We need the fixed core of a small outrunner motor for a racing drone, 12,000 a year. Heights are from the foot's underside, on the motor's axis.

It holds two ball bearings, 2 x 5 x 2.5 mm, at 0.3 to 2.8 and 8.8 to 11.3 mm. Only their outer rings may be touched; those faces start at 4.2 mm diameter. The wound stator has a 6.5 mm bore and sits from 4.8 to 10.8 mm; its end connections reach down to 3.5 mm, between 8.8 and 10.6 mm diameter. The rotor's ring, 16 mm inside and 17.6 mm outside, turns down to 3.5 mm.

Below is a flat pad with four M2 screws coming up 1.8 mm above it on a 22.5 mm circle, 90° apart, and a soft ring 17 x 14 mm. Three 0.8 mm leads must get out downward, in a sleeve 3.2 mm across, and cooling air must get in.

Loads: 1.8 N thrust, 18 mN m, and knocks of 20 N.

The two bearings must stay in line, so both seats are turned in one chucking, from aluminium 6061-T6. Lugs, vents and threads are milled afterwards, and the part is anodised black with its bore plugged: a layer of 0.01 mm would narrow the seats by about 0.01 mm, and double their press on the bearings.

A tube of 6.47 mm takes the stator with room for adhesive, and a 7.5 mm step at 4.8 mm sets its height while passing inside the end connections. The bearing seats are 4.99 mm, a light press fit. Between them a shoulder bored to 4.2 mm touches the outer rings only and keeps the bearings' centres 8.5 mm apart.

The disc is 17 mm across and 3 mm high, which leaves 0.5 mm under the turning ring. Four lugs, 5 mm wide and 2 mm thick, give each M2 screw 1.8 mm of engaged thread. Their roots are rounded with 2 mm.

Of four 3 mm holes at a radius of 5.7 mm, three let the air in and one grips the leads' sleeve.

The model, in build123d:

```python
"""Motor base."""

import math
from build123d import *

LUG_R, LUG_W, LUG_T = 11.25, 5, 2
LUG_ANGLES = (45, 135, 225, 315)
BASE_D, BASE_H, BASE_FILLET = 17, 3, 2
BASE_VENT_D, BASE_VENT_R = 3, 5.7  # air in, and the leads out
TUBE_D, TUBE_TOP, STATOR_SEAT_D = 6.47, 11.3, 7.5
BEARING_H = 2.5
BEARING_LOW = 0.3
SHOULDER_BORE = 4.2
BEARING_SEAT_D = 4.99  # a light press fit, set with retaining compound
STATOR_Z = 4.8
UP = (Align.CENTER, Align.CENTER, Align.MIN)


def turned(profile):
    """A solid of revolution about z, from corners (radius, z)."""
    with BuildPart() as part:
        with BuildSketch(Plane.XZ):
            Polygon(*profile, align=None)
        revolve(axis=Axis.Z)
    return part.part


def lug_outline():
    """The motor's round foot with its four lugs."""
    with BuildSketch() as outline:
        Circle(BASE_D / 2)
        for angle in LUG_ANGLES[:2]:
            SlotCenterToCenter(2 * LUG_R, LUG_W, rotation=angle)
        roots = [v for v in outline.vertices() if abs(math.hypot(v.X, v.Y) - BASE_D / 2) < 0.01 and min(abs(v.X), abs(v.Y)) > 1]
        fillet(roots, BASE_FILLET)
    return outline.sketch


LEAD_IN = 0.3
BORE_LEAD = 0.15
BASE_OUTSIDE = [(TUBE_D / 2 - LEAD_IN, TUBE_TOP), (TUBE_D / 2, TUBE_TOP - LEAD_IN), (TUBE_D / 2, STATOR_Z), (STATOR_SEAT_D / 2, STATOR_Z),
                (STATOR_SEAT_D / 2, BASE_H), (BASE_D / 2 - LEAD_IN, BASE_H), (BASE_D / 2, BASE_H - LEAD_IN), (BASE_D / 2, LUG_T)]
SEAT_R = BEARING_SEAT_D / 2
BASE_INSIDE = [(SEAT_R + BORE_LEAD, 0), (SEAT_R, LEAD_IN), (SEAT_R, BEARING_LOW + BEARING_H), (SHOULDER_BORE / 2, BEARING_LOW + BEARING_H),
               (SHOULDER_BORE / 2, TUBE_TOP - BEARING_H), (SEAT_R, TUBE_TOP - BEARING_H), (SEAT_R, TUBE_TOP - LEAD_IN), (SEAT_R + BORE_LEAD, TUBE_TOP)]

body, outline = turned(BASE_OUTSIDE + [(BASE_D / 2, 0)] + BASE_INSIDE), lug_outline()
with BuildPart() as part:
    extrude(outline, amount=LUG_T)
    Cylinder(BASE_D / 4, LUG_T, align=UP, mode=Mode.SUBTRACT)
    add(body)
    with PolarLocations(LUG_R, 4, LUG_ANGLES[0]):
        Hole(1)  # M2
    with PolarLocations(BASE_VENT_R, 4):
        Hole(BASE_VENT_D / 2)

result = part.part
```
